We need the piece that closes the underside of each foot of a standing toy robot. The foot comes as two hollow domes, toe and heel, that meet above your piece, and you also hold them in line.

Datum: the foot's bottom edge is z = 0, with y = 0 where toe and heel meet and the toe toward −y. The foot is an oval 51.4 mm wide, reaching 41.5 mm to the toe and 30.5 mm to the heel, with 2 mm walls. Inside stand two bosses, 5.4 mm across with 2.1 mm pilot holes, at y = −29 and y = +22. They end at z = +1 and take 2.6 mm thread-forming screws, 8 mm long, with heads 4.9 mm across and 2.2 mm high. On the side toward the other foot, the toy's belly comes down inside to about 1 mm above the foot's edge near y = 0. The floor is at z = −5. A band 0.5 mm deep runs round the foot and dips 1.7 mm below its edge at the toe, about 17 mm wide there; carry it on.

The toy weighs about 450 g and is dropped from 850 mm. Used indoors; 200,000 a year.

The piece has to fill 5 mm down to the floor, line up two domes and take a fall. A solid slab would sink, so I make a tray in injection-moulded ABS with a 2 mm floor and walls of about 2.5 mm, or 3.3 mm where they carry the lips.

Lips 1.5 mm high enter the toe and the heel with 0.15 mm of play and keep the domes in line. They stand only beyond 16 mm from the middle.

Two tubes, 8 mm across, rise to z = +1 and meet the foot's bosses. A 5.6 mm well from below leaves a 2 mm seat for each screw head. The well is 4 mm deep and the head 2.2 mm high, so it stays 1.8 mm clear of the floor. An 8 mm screw then reaches 6 mm into the boss, point included.

The tread's edge is rounded by 1.6 mm. The toe's band continues as a 0.5 mm recess. Everything draws straight up or down, so the mould needs no slide.

The model, in CadQuery:

```python
"""Sole."""

import math
import cadquery as cq

WALL = 2
RIB = 1.2
DRAFT = 1
FINE = 0.6
PLAY = 0.15
LIP_H = 1.5
RECESS = 0.5
CLEAR_D = 3
WELL_D = 5.6
FOOT_W = 51.4
TOE_L = 41.5
HEEL_L = 30.5
SOLE_H = 5
SOLE_EDGE = 1.6
FOOT_FULL = 2.3
BAND_TOE_W = 17
BAND_DIP = 1.7
TOE_SCREW = 29
HEEL_SCREW = 22
SOLE_BOSS_H = 1


def tan(degrees):
    return math.tan(math.radians(degrees))


def post(d, z0, z1, draft=FINE, at=(0, 0)):
    """A round post or pin of diameter d at z0. It narrows toward z1 by the draft, or widens if that is negative."""
    length = abs(z1 - z0)
    return cq.Solid.makeCone(d / 2, d / 2 - length * tan(draft), length, cq.Vector(*at, z0), cq.Vector(0, 0, z1 - z0))


def contour(half, grow=0, z=0):
    """A smooth symmetric outline through its right half, moved out by grow."""
    ring = [cq.Vector(x, y, 0) for x, y in half] + [cq.Vector(-x, y, 0) for x, y in half[-2:0:-1]]
    points, run = [], [0.0]
    for a, p, b in zip(ring[-1:] + ring, ring, ring[1:] + ring[:1]):
        along = ((p - a).normalized() * (b - p).Length + (b - p).normalized() * (p - a).Length).normalized()
        points.append(cq.Vector(p.x - along.y * grow, p.y + along.x * grow, z))
        run.append(run[-1] + (b - p).Length)
    return cq.Wire.assembleEdges([cq.Edge.makeSpline(points, periodic=True, parameters=run)])


def foot_plan(length):
    return [(FOOT_W / 2 * math.sin(t) ** (2 / FOOT_FULL) if 0 < k < 8 else 0, length * math.copysign(abs(math.cos(t)) ** (2 / FOOT_FULL), 4 - k) if k != 4 else 0)
            for k, t in ((k, k * math.pi / 8) for k in range(9))]


def sole_outline(grow=0, z=0):
    """Seen from above, with the toe toward -Y."""
    return contour(foot_plan(HEEL_L)[:4] + foot_plan(TOE_L)[4:], grow, z)


def sole_plate(grow, z, height):
    """The sole's outline, extruded upward from z."""
    return cq.Workplane("XY", obj=sole_outline(grow, z)).toPending().extrude(height)


def sole_form():
    """From the seam down to the tread, whose edge is rounded."""
    sections = [sole_outline()]
    for t in (k * math.pi / 6 for k in range(4)):
        sections.append(sole_outline(-0.1 - SOLE_EDGE * (1 - math.cos(t)), SOLE_EDGE * (1 - math.sin(t)) - SOLE_H))
    return cq.Workplane(obj=cq.Solid.makeLoft(sections, True))


SOLE_SCREWS = [(0, -TOE_SCREW), (0, HEEL_SCREW)]


def sole_room(inset, z0, z1):
    """A hollow in the sole, which widens upward."""
    sections = [sole_outline((z - z0) * tan(DRAFT) - inset, z) for z in (z0, z1)]
    return cq.Workplane(obj=cq.Solid.makeLoft(sections, True))


def toe_dip():
    """Where the band round the foot dips into the sole."""
    top, bottom = BAND_TOE_W / 2 + 3 + 1.8, BAND_TOE_W / 2
    return (
        cq.Workplane("XZ", origin=(0, -TOE_SCREW, 0))
        .polyline([(top, 1), (bottom, -BAND_DIP), (-bottom, -BAND_DIP), (-top, 1)])
        .close()
        .extrude(TOE_L)
    )


floor = WALL - SOLE_H

# enter the toe and the heel
lips = (
    sole_plate(-WALL - PLAY, 0, LIP_H)
    .union(sole_room(WALL + PLAY + 0.05, floor - 0.5, 0.1))
    .cut(sole_room(WALL + PLAY + RIB + 0.1, -SOLE_H, SOLE_H))
    .cut(cq.Workplane("XY").box(2 * FOOT_W, 2 * (HEEL_SCREW - 6), 4 * SOLE_H))
)

dip = toe_dip().cut(sole_plate(-RECESS, -SOLE_H, 2 * SOLE_H))

sole = sole_form().cut(sole_room(WALL + 0.5, floor, SOLE_H)).union(lips)
for p in SOLE_SCREWS:
    sole = sole.union(cq.Workplane(obj=post(WELL_D + 2 * RIB, SOLE_BOSS_H, floor - 0.5, -FINE, p)))
for p in SOLE_SCREWS:
    sole = sole.cut(cq.Workplane(obj=post(WELL_D, SOLE_BOSS_H - WALL, -SOLE_H - 1, -FINE, p)))
sole = sole.cut(
    cq.Workplane("XY", origin=(0, 0, -SOLE_H)).pushPoints(SOLE_SCREWS).circle(CLEAR_D / 2).extrude(2 * SOLE_H)
).cut(dip)

result = sole
```
